- The fixed core of a small outrunner motor: it carries stator and bearings, and joins them to an aircraft's arm.
- z = 0 is the arm's top face, on the motor's axis; mm.
- Arm: four M3 screws come up on a 16 mm circle, at 45 degrees to the arm, and end at z = 3.
- Stator: 11.0 bore, from z = 5.3 to 12.8. Its windings hang down to z = 3.9, and three 1.8 mm leads drop from them to the arm on the inboard side.
- Two 684 bearings, 4 x 9 x 4, at z = 2.8 to 6.8 and 9 to 13. A shaft screw and a 6 mm washer turn below the lower one.
- A steel rotor ring, 23.8 inside, turns from z = 4.2 upward.
- Loads: 16 N upward, 0.2 N m about the axis, at 30,000 rpm. Dust and grass get in.
- 20,000 a year.

At 30,000 rpm the two bearings must line up, so I turn the tube and both 9.02 mm seats in one chucking, from 7075 bar. The extra 0.02 mm takes retaining compound. An 8 mm shoulder between the seats sets each bearing's height, and the lower seat runs on down to the arm, which gives the shaft's screw and washer room to turn.

Outside, the tube is 10.96 mm for bonding in the stator's bore, and a 12.4 mm collar stops the stator at 5.3 mm. About 1 mm of wall remains around the bearings. That is enough, because the stator backs most of it.

The foot is milled to four legs, 5.6 mm wide, within a 22 mm circle, and the leads pass between them. It is 3.2 mm thick: the screws get 3 mm of thread and end below its top, and the windings clear it by 0.7 mm. The peak torque puts only 0.2 / (4 x 0.008) = 6 N sideways on each screw. Anodising finishes it.

CAD program (CadQuery, mm):

```python
"""Motor base."""

import math
import cadquery as cq

M3 = 3
LEAD_IN = 0.3
MOTOR_PCD = 16  # the 16 x 16 motor pattern
BASE_D, BASE_HIGH, BASE_LEG, BASE_HUB = 22, 3.2, 5.6, 13.4
STATOR_BORE = 11
STATOR_Z = 5.3
SEAT_COLLAR = 12.4
BEARING_D = 9
BEARING_HIGH = 4
LOWER_BEARING_Z, UPPER_BEARING_Z, BEARING_SHOULDER = 2.8, 9, 8
BEARING_SEAT = BEARING_D + 0.02  # the outer rings are bonded with retaining compound
TUBE_TOP = UPPER_BEARING_Z + BEARING_HIGH
GLUE = 0.04  # on the diameter of a bonded seat


def turned(points):
    """A turned piece from half of its section: (radius, z)."""
    return cq.Workplane("XZ").polyline(points).close().revolve(360, (0, 0, 0), (0, 1, 0))


tube, seat, shoulder = (STATOR_BORE - GLUE) / 2, BEARING_SEAT / 2, BEARING_SHOULDER / 2

foot = (
    cq.Workplane("XY").circle(BASE_HUB / 2).extrude(BASE_HIGH)
    .union(cq.Workplane("XY").rect(BASE_D, BASE_LEG).extrude(BASE_HIGH))
    .union(cq.Workplane("XY").rect(BASE_LEG, BASE_D).extrude(BASE_HIGH))
    .intersect(cq.Workplane("XY").circle(BASE_D / 2).extrude(BASE_HIGH))
    .edges("|Z")
    .filter(lambda e: math.hypot(e.Center().x, e.Center().y) < BASE_HUB / 2 + 0.1)
    .fillet(2)
    .rotate((0, 0, 0), (0, 0, 1), 45)
)

stator_seat = turned([
    (0, BASE_HIGH), (SEAT_COLLAR / 2, BASE_HIGH), (SEAT_COLLAR / 2, STATOR_Z), (tube, STATOR_Z),
    (tube, TUBE_TOP - LEAD_IN), (tube - LEAD_IN, TUBE_TOP), (0, TUBE_TOP),
])
bore = turned([
    (0, 0), (seat + LEAD_IN, 0), (seat, LEAD_IN),
    (seat, LOWER_BEARING_Z + BEARING_HIGH), (shoulder, LOWER_BEARING_Z + BEARING_HIGH),
    (shoulder, UPPER_BEARING_Z), (seat, UPPER_BEARING_Z),
    (seat, TUBE_TOP - LEAD_IN), (seat + LEAD_IN, TUBE_TOP), (0, TUBE_TOP),
])
screw_holes = (
    cq.Workplane("XY")
    .polarArray(MOTOR_PCD / 2, 45, 360, 4)
    .circle(M3 / 2)
    .extrude(BASE_HIGH)
)

result = foot.union(stator_seat).cut(bore).cut(screw_holes)
```
